- Gear wheel that must turn round a fixed support while hanging from a pinion above it.
- Datum: lower face of its teeth, on its own axis.
- Driving pinion: 10 teeth, module 0.3, 20°, shift +0.4, 8.75 mm away. The ratio is 4.8:1.
- Fixed support inside: reaches 4.0 mm from the axis and 1.75 mm up, then a 3.3 mm boss up to 3.7 mm.
- Steel pinion to be gripped: seat from 3.7 to 5.7 mm up, ten tooth tips 4.55 mm across, 0.16 N m at stall.
- Neighbouring gears: one 0.55 mm below the datum. A 6.4 mm pinion, also 8.75 mm away, begins 1.55 mm up, and a wide wheel 6.15 mm up.
- Greased, about 640 rpm; 30,000 a year.

The support stands where a hub would be, so the wheel becomes a bell: teeth at the bottom rim, grip at the top.

- The bell is 8.6 mm inside, 0.3 mm clear of the support. Outside it is 10.2 mm, which leaves 0.45 mm to the neighbouring pinion and a 0.8 mm wall.
- The ratio asks for 48 teeth. A shift of −0.23 fits them to the 8.75 mm centres. The rim is 14.86 mm across.
- The face is 1.1 mm, so the rim passes 0.45 mm under that pinion. The tooth force is about 0.16 / 0.0072 = 22 N, a unit load of 67 MPa, which brass carries.
- The top is 2 mm thick, with a 4.5 mm bore that is 0.05 mm tight on the steel tooth tips.

Brass bar turns cleanly to this shape. The teeth are hobbed last, with the narrower bell out of the hob's way.

The part in build123d (millimetres):

```python
"""Second wheel. A bell: it covers the fixed support."""

import math
from build123d import *

LEAD_IN = 0.3
EDGE = 0.1
BACKLASH, STEEL_BACKLASH, BRASS_BACKLASH, PRESSURE_ANGLE = 0.04, 0.02, 0.03, 20
STAGES = [(0.3, (10, 0.4, 0), (53, -0.4, BACKLASH), 0.8), (0.3, (10, 0.4, 0), (48, -0.23, BACKLASH), 1.1),
          (0.4, (10, 0.4, STEEL_BACKLASH), (33, 0, BRASS_BACKLASH), 2.2), (0.5, (10, 0.4, STEEL_BACKLASH), (31, 0.3, BRASS_BACKLASH), 4.2)]
WHEEL = [dict(module=m, teeth=z, shift=x, backlash=b, pressure_angle=PRESSURE_ANGLE) for m, _, (z, x, b), _ in STAGES]
FACE = [stage[3] for stage in STAGES]
SEAT_D = [3.2, 4.5, 5.5]  # the bores of wheels 1 to 3
BELL_D, BELL_BORE, BELL_DEPTH, BELL_TOP = 10.2, 8.6, 3.7, 2


def tip_d(gear):
    return gear["module"] * (gear["teeth"] + 2 + 2 * gear["shift"])


def tooth_gaps(module, teeth, shift, backlash, pressure_angle):
    """The gaps between involute teeth; a tooth stands on +X."""
    angle, pitch = math.radians(pressure_angle), module * teeth / 2
    base, root, past = pitch * math.cos(angle), pitch - module * (1.25 - shift), pitch + module * (1.05 + shift)
    thick = module * (math.pi / 2 + 2 * shift * math.tan(angle)) - backlash

    def flank(r, side):
        roll = math.acos(min(base / r, 1))
        half = math.pi / teeth - thick / (2 * pitch) - (math.tan(angle) - angle) + (math.tan(roll) - roll)
        return r * math.cos(half), side * r * math.sin(half)

    start = max(base, root)
    with BuildSketch() as gap:
        with BuildLine():
            for side in (1, -1):
                ThreePointArc(flank(start, side), flank(start + 0.45 * (past - start), side), flank(past, side))
                if root < base:
                    Line(flank(root, side), flank(base, side))
            ThreePointArc(flank(root, 1), (root, 0), flank(root, -1))
            ThreePointArc(flank(past, 1), (past, 0), flank(past, -1))
        make_face()
    return [gap.face().rotate(Axis.Z, (k + 0.5) * 360 / teeth) for k in range(teeth)]


def section(points):
    """Half the section of a turned piece, from (diameter, height) points."""
    with BuildSketch(Plane.XZ) as half:
        with BuildLine():
            Polyline([(d / 2, z) for d, z in points], close=True)
        make_face()
    return half.sketch


def socket(d, mouth, end, lead=LEAD_IN):
    """A straight hole with a lead-in at its mouth."""
    with BuildPart() as body:
        revolve(section([(0, mouth), (d + 2 * lead, mouth), (d, mouth + math.copysign(lead, end - mouth)), (d, end), (0, end)]), Axis.Z)
    return body.part


rim, top = tip_d(WHEEL[1]), BELL_DEPTH + BELL_TOP
with BuildPart() as wheel:
    revolve(section([(0, 0), (rim, 0), (rim, FACE[1]), (BELL_D, FACE[1]), (BELL_D, top - LEAD_IN), (BELL_D - 2 * LEAD_IN, top), (0, top)]), Axis.Z)
    add(socket(BELL_BORE, 0, BELL_DEPTH), mode=Mode.SUBTRACT)
    add(socket(SEAT_D[1], top, BELL_DEPTH, EDGE), mode=Mode.SUBTRACT)
    extrude(tooth_gaps(**WHEEL[1]), amount=FACE[1], dir=(0, 0, 1), mode=Mode.SUBTRACT)

result = wheel.part
```
